The first wrist joint of a paint robot turns on a crossed roller bearing, 110 × 135 × 12, whose outer ring is split in two halves. I need the piece that holds this outer ring in the fixed wrist base and keeps grease in and solvent mist out.

Take the outer ring's front face as zero, forward positive. The base's front face is at −0.2. Outside, the base is Ø173.95 back to a Ø182 shoulder at −7. Six screw heads are sunk in its face on Ø153, at 0°, 60° and so on; the rest of the face may be tapped. A 1.5 mm O-ring lies in a chamfer round the bearing's seat. The turning hub has a ground Ø115 neck up to 6 and a Ø140 flange from 6 to 14, where the turning housing begins. The housing is Ø144 there, and carries its own zero dot at 60°. The joint sees about 60 N m of tilting moment. 300 a year.

A split outer ring needs even pressure all the way round, so twelve M5 screws on Ø164 hold the ring, 42 mm apart and between the base's own screw heads. The ring touches the bearing first and stays 0.2 mm off the base, so all of the clamping force reaches the bearing. The same face closes the O-ring's chamfer.

It is turned from C45 and blackened. A skirt with a Ø174 bore reaches back over the base and centres the ring. Its outside is Ø182, flush with the base's shoulder.

The Ø125 bore takes a 115 × 125 × 5 lip seal, which runs on the hub's neck. In front of the seal the bore opens to Ø141. That leaves 0.5 mm round the hub's flange, so spray has to pass a narrow gap and turn a corner before it meets the lip. The front face ends at 13.5, half a millimetre short of the turning housing. The M5 heads stand 1 mm out of it, to 14.5, but lie 5.75 mm outside the Ø144 housing. A drilled dot marks the joint's zero.

CAD program (CadQuery, mm):

```python
"""Roll ring. z runs forward along the joint's axis; the brief's zero, the front face of the bearing's outer ring, lies at z = -66."""

import math
import cadquery as cq

LEAD = 0.5  # lead-in chamfers
GAP, CLAMP_GAP = 0.5, 0.2  # between turning faces; under a ring that clamps a bearing
CLEARANCE = {5: 5.5}
COUNTERBORE = {5: 10}
ZERO_DOT = (2, 2.5)
RING_R = (91, 80, 54)
ROLL_FACE = -52
ROLL_RING_FROM = -73
ROLL_BODY_R = 72
RING_SCREW_R = (82, 73, 49.3)
ROLL_DOT = (6, 60)  # the turning housing's zero dot: degrees along the housing's bend, and round the joint's axis
CROSS_ROLLER = (110, 135, 12)
JOINT_SEAL = (115, 125, 5)
ROLL_BEARING_Z = -78
ROLL_FLANGE = (70, -60)
WRIST_BASE_SPIGOT_R = 87


def tan(angle):
    return math.tan(math.radians(angle))


def polar(r, angle):
    return r * math.cos(math.radians(angle)), r * math.sin(math.radians(angle))


ROLL_BEARING_TO = ROLL_BEARING_Z + CROSS_ROLLER[2]
SEAL_BORE_R = JOINT_SEAL[1] / 2


def roll_ring_section():
    rear, front, floor = ROLL_RING_FROM + CLAMP_GAP, ROLL_FACE - GAP, ROLL_FLANGE[1] - GAP
    outer, recess, edge = RING_R[0], ROLL_FLANGE[0] + GAP, 1.5
    return [
        (SEAL_BORE_R, ROLL_BEARING_TO),
        (WRIST_BASE_SPIGOT_R, ROLL_BEARING_TO),
        (WRIST_BASE_SPIGOT_R, rear + LEAD),
        (WRIST_BASE_SPIGOT_R + LEAD, rear),
        (outer - LEAD, rear),
        (outer, rear + LEAD),
        (outer, front - edge),
        (outer - edge, front),
        (recess + LEAD, front),
        (recess, front - LEAD),
        (recess, floor),
        (SEAL_BORE_R + LEAD, floor),
        (SEAL_BORE_R, floor - LEAD),
    ]


def zero_dot(point):
    """A drilled dot with the drill's 140 degree point."""
    r, deep, above = ZERO_DOT[0] / 2, ZERO_DOT[1], 3
    return (
        cq.Workplane("XZ", origin=point)
        .polyline([(0, above), (r, above), (r, -deep), (0, -deep - r / tan(70))])
        .close()
        .revolve(360, (0, 0, 0), (0, 1, 0))
    )


def make_roll_ring():
    front = ROLL_FACE - GAP
    ring = cq.Workplane("XZ").polyline(roll_ring_section()).close().revolve(360, (0, 0, 0), (0, 1, 0))
    ring = (
        ring.copyWorkplane(cq.Workplane("XY", origin=(0, 0, front)))
        .polarArray(RING_SCREW_R[0], 15, 360, 12)
        .cboreHole(CLEARANCE[5], COUNTERBORE[5], 4)
    )
    return ring.cut(zero_dot((*polar(ROLL_BODY_R + 4, ROLL_DOT[1]), front)))


result = make_roll_ring()
```
